This part closes the end of a table axis, holds the stop buffer and carries the end of a sheet cover. Four per machine, 800 a year.

Heights are from the bed's underside, widths from its centre line. The bed's end face has two M4 threads at height 12 mm, 35 mm to either side. The buffer screws in with an M5 stud at height 36 mm on the centre line.

The cover's top skin has its underside at 54.5 mm, with an inner bend radius of 1.5 mm. Its end flange stands 11.5 mm out from the bed's end and has screw holes for M4 at height 34 mm, 45 mm to either side. Deck plates slide past 53.3 mm from the centre line.

If a loaded table overruns at full speed, the buffer pushes outward with an estimated 2.8 kN.

The overrun decides this part. The push acts at 36 mm and the screws sit at 12 mm, so the block tips about its lower edge and each M4 screw sees 2,800 × 36 / (2 × 12) = 4.2 kN. The proof load of an M4 in class 8.8 is 5.1 kN. That holds, with little to spare, and the buffer force still has to be measured.

The block is a plain rectangle of 6061, 105.4 by 53 mm and 11.2 mm thick. The thickness leaves 0.3 mm to the cover's flange, whose screws draw it in. The height ends below the cover's bend, and the width clears the decks by 0.6 mm. Bending at the screw line is 2,800 × 24 = 67,200 N mm, about 36 MPa.

Screw heads sink into 5 mm counterbores. The M5 and the cover's M4 threads go right through. Two milling set-ups make it.

CAD program (CadQuery, mm):

```python
"""Y end block."""

import cadquery as cq

BOTH = (-1, 1)
CLEARANCE = {3: 3.4, 4: 4.5, 5: 5.5, 6: 6.6, 8: 9}
COUNTERBORE = {3: 6.5, 4: 7.5, 5: 9.5, 6: 11, 8: 14}
SHEET = 1.5
BEND_R = 1.5
COVER_PLAY = 0.3  # on each side, where a sheet cover reaches round a rigid piece
BASE_D = 560
DECK_PLAY = 0.3
SIDE_WEBS = (34, 102)
CROSS_H = 20
Y_DRIVE_LENGTH = 534
BUFFER_Z = 36
BED_Z = SIDE_WEBS[1] + CROSS_H / 2
BED_W = 106
END_BLOCK_T, END_SCREW = (BASE_D - Y_DRIVE_LENGTH) / 2 - SHEET - COVER_PLAY, (35, 12)
Y_COVER_Z = 168
Y_COVER_SCREW = (45, 146)

half = BED_W / 2 - DECK_PLAY
end = (
    cq.Workplane("XY")
    .box(END_BLOCK_T, 2 * half, Y_COVER_Z - BED_Z - SHEET - BEND_R, centered=(False, True, False))
    .faces(">X")
    .workplane(origin=(0, 0, 0))
    .pushPoints([(side * END_SCREW[0], END_SCREW[1]) for side in BOTH])
    .cboreHole(CLEARANCE[4], COUNTERBORE[4], 5)
    .pushPoints([(0, BUFFER_Z)])
    .hole(5)
    .pushPoints([(side * Y_COVER_SCREW[0], Y_COVER_SCREW[1] - BED_Z) for side in BOTH])
    .hole(4)
)

result = end
```
